Five small wheels run on the outer face of a cleated PU conveyor belt: two hold its edges down at a bend, and three carry its return run. One design serves all.

- Each turns on a 6202 ball bearing (15 x 35 x 11 mm) on a fixed axle. The belt's face is 30 mm from the axle's centre.
- Measure from the bearing's free face, positive toward the axle's root. The bearing fills 0 to 11 mm. The belt's edge is at 15 mm where a wheel runs on it.
- Room: from -2.5 to 19 mm, and 63 mm across.
- The axle's shoulder behind the bearing is up to 20 mm thick.
- Load at the bend: belt pull 500 + 0.3 x 245 = 574 N, turned by 45 degrees and shared by two wheels, so 574 x sin 22.5° = 220 N each.
- 22 rpm, dry and dusty, without lubrication.
- 1,500 a year.

I turn the wheel from 65 mm acetal bar. It runs quietly on the belt, doesn't rust and needs no coating, and 1,500 a year don't call for a mould.

It is 60 mm across and reaches from -1.5 to 17.5 mm, so it covers the belt's edge by 2.5 mm and stays inside the room. The rims are chamfered so that they don't cut the belt.

The load presses on the bearing's seat with only 220 / (35 x 11) = 0.6 MPa. Holding the bearing is the harder part, since a press fit in acetal relaxes with time. The seat is 0.08 mm tight, and a barb in front of it narrows the mouth to 34.4 mm. Snapping the bearing in stretches the barb by 0.6 / 34.4 = 1.7%, and it then closes over the ring's edge.

At the back the bore narrows to 30 mm. That lip stops the outer ring and leaves 5 mm round the axle's shoulder.

The part in build123d (millimetres):

```python
"""Belt wheel. Holds the belt's edge down at the knee, and carries the return run under the crest. Its bearing snaps in behind a barb."""

from build123d import *

SEAT_LIP = 30
BEARING = (15, 21.4, 35, 11)  # 6202: bore, over the inner ring, outside, width
WHEEL_D = 60
WHEEL_W = 17.5
WHEEL_SEAT, BARB, BARB_L = BEARING[2] - 0.08, 0.3, 1.5


def outline(*points, mode=Mode.ADD):
    """A polygon in the open sketch."""
    area = sum(a[0] * b[1] - a[1] * b[0] for a, b in zip(points, points[1:] + points[:1]))
    Polygon(*(points if area > 0 else points[::-1]), align=None, mode=mode)


def turned(*profile):
    """A body of revolution about z, from (diameter, z) corners."""
    with BuildPart() as body:
        with BuildSketch(Plane.XZ):
            outline(*[(d / 2, z) for d, z in profile])
        revolve(axis=Axis.Z)
    return body.part


def bearing_seat(seat, length):
    """Corners of a bore that takes a 6202 from z = 0, against a shoulder."""
    return [(SEAT_LIP + 1, length), (SEAT_LIP, length - 0.5), (SEAT_LIP, BEARING[3]), (seat, BEARING[3]), (seat, 0.5), (seat + 1, 0)]


mouth = BEARING[2] - 2 * BARB

result = turned((WHEEL_D - 1, -BARB_L), (WHEEL_D, 0.5 - BARB_L), (WHEEL_D, WHEEL_W - 1), (WHEEL_D - 2, WHEEL_W), *bearing_seat(WHEEL_SEAT, WHEEL_W)[:4],
              (WHEEL_SEAT, BARB), (mouth, 0), (mouth, 1 - BARB_L), (mouth + 1, -BARB_L))
```
